- Bars the way down in a parcel drop box while the delivery flap is open; hangs out of the way when it is shut.
- Datum: its own hinge axis, near the rear wall; y rearward, z up.
- Two Ø6 pins enter ears whose inner faces are at x = ±188.
- Two link rods lift it by Ø5 rivets 380 below the axis, one at each side, and swing it 57° forward.
- At full swing the hopper's lower edge stands 305 in front of the axis and 179 below it. At most 20 mm may stay open there.
- Cabinet walls at x = ±202.7; rear panel 18 behind the axis.
- Two push-in buffers, 13.5 high on Ø4 stems, must catch it on the rear panel if the flap slams, and stand 3 mm off at rest.
- A 4.5 kg parcel may lie on it.
- Yearly need: 3,000.

The panel must reach under the hopper's edge, which is √(305² + 179²) = 354 mm from the axis. The rivets are further out, at 380, so the panel runs on to 404 and overlaps the hopper. About 8 mm stays open between them.

I fold it from 0.76 mm stainless 430, laser cut, bent on a press brake and powder coated. The sides and top turn back 15 mm. The side flanges carry the parcel's weight in bending, and hold the Ø6.5 pin holes and Ø5.3 rivet holes. The width of 370 leaves 3 mm to each ear and 17.7 to each wall, where the rods need room.

The lower edge steps back and then down 14 mm. This joggle stiffens it and brings the buffers' seat to 1.5 behind the axis: 18 − 1.5 − 13.5 leaves the 3 mm asked for. The front face lies 7 mm ahead of the axis, so that the hinges fit behind it.

The part in OpenSCAD (millimetres):

```openscad
// Baffle. Its free edge is joggled back, for the buffers that catch it on the rear panel when the flap is let go.

$fn = 96;

SIDES = [-1, 1];
WIDTH = 410;
DEPTH = 380;
T = 0.76; // panel sheet and its inside bend radius
BEND = 2 * T; // outside bend radius
EAVE = 1.5;
OPENING = 370;
GAP = 3;
FLANGE = 15; // fixing flanges
LIP = 14; // stop lips and stiffening edges
JAMB = OPENING / 2;
BACK = DEPTH - 2 * EAVE - T; // inner face of the rear panel
EDGE = JAMB - GAP; // half the width of flap and door
BUFFER_H = 13.5;
BUFFER_HOLE = 4;
PIN_HOLE = 6.5;
PIN_IN = 7; // axis behind a panel's face
PIN_UP = 10; // axis from the edge of flap and baffle
CHEEK_X = EDGE - T; // outer face of the cheeks
ROCKER = 380;
BAFFLE_AT = [0, BACK - 18, 850];
BAFFLE_L = 400;
SPACER_L = 5;
BOLT_HOLE = 5.3;
WIDE_T = 1.2;
BAFFLE_X = CHEEK_X + SPACER_L - WIDE_T; // half its width
BAFFLE_LIP = BACK - GAP - BUFFER_H - BAFFLE_AT[1]; // rear face of the lip at its free edge
BAFFLE_BUFFERS = [for (s = SIDES) [s * 150, PIN_UP - BAFFLE_L - 7]]; // x, z on that lip

eps = 0.1;

// rotations that stand a drawing up in these planes
XZ = [90, 0, 0];
YZ = [90, 0, 90];

// Round cutters at the points, reaching so far to either side of the plane.
module holes(plane, points, d, reach = WIDTH) {
    rotate(plane)
        for (p = points)
            translate(p)
                cylinder(d = d, h = 2 * reach, center = true);
}

// Points of a quarter bend about a centre, from one angle to another.
function bend(centre, r, from, to) =
    let (steps = $fn / 4)
    [for (i = [0 : steps])
        let (a = from + (to - from) * i / steps)
        centre + r * [cos(a), sin(a)]];

face = -PIN_IN;
rear = FLANGE - PIN_IN;
lip = BAFFLE_LIP - T;
bottom = PIN_UP - BAFFLE_L;

// flat part of the sheet, between the axes of its bends
width = 2 * (BAFFLE_X - BEND);
height = PIN_UP - bottom - 2 * BEND;
middle = [0, face + BEND, (PIN_UP + bottom) / 2];
lip_bend = [lip - T, bottom - T];

// Solid block with its four front edges rounded about the bend axes.
module block(r, back) {
    depth = back - middle[1];
    translate(middle)
        hull() {
            for (s = SIDES) {
                translate([s * width / 2, 0, 0])
                    cylinder(r = r, h = height, center = true);
                translate([0, 0, s * height / 2])
                    rotate([0, 90, 0])
                        cylinder(r = r, h = width, center = true);
            }
            translate([0, depth / 2, 0]) {
                cube([width + 2 * r, depth, height], center = true);
                cube([width, depth, height + 2 * r], center = true);
            }
        }
}

// Reliefs that part the side flanges from the top flange and the lip.
module corners() {
    translate(middle)
        for (x = [0, 1], z = [0, 1])
            mirror([x, 0, 0])
                mirror([0, 0, z])
                    translate([width / 2, -FLANGE, height / 2])
                        cube([2 * BEND, 3 * FLANGE, 2 * LIP]);
}

// the joggled lip, rooted in the block
module joggle() {
    rotate(YZ)
        linear_extrude(2 * BAFFLE_X, center = true)
            polygon(concat(
                [[lip_bend[0], bottom + T / 2]],
                bend(lip_bend, T, 90, 0),
                [
                    [lip, bottom - LIP],
                    [lip + T, bottom - LIP],
                    [lip + T, bottom + T / 2]
                ]
            ));
}

// Clears the space behind the lip and rounds its outside bend.
module behind_lip() {
    rotate(YZ)
        linear_extrude(WIDTH, center = true)
            polygon(concat(
                bend(lip_bend, BEND, 0, 90),
                [
                    [lip_bend[0], bottom + 1.5 * T],
                    [rear + eps, bottom + 1.5 * T],
                    [rear + eps, bottom - T]
                ]
            ));
}

difference() {
    union() {
        block(BEND, rear);
        joggle();
    }
    block(T, rear + eps);
    behind_lip();
    corners();
    holes(YZ, [[0, 0]], PIN_HOLE);
    holes(YZ, [[0, -ROCKER]], BOLT_HOLE);
    holes(XZ, BAFFLE_BUFFERS, BUFFER_HOLE);
}
```
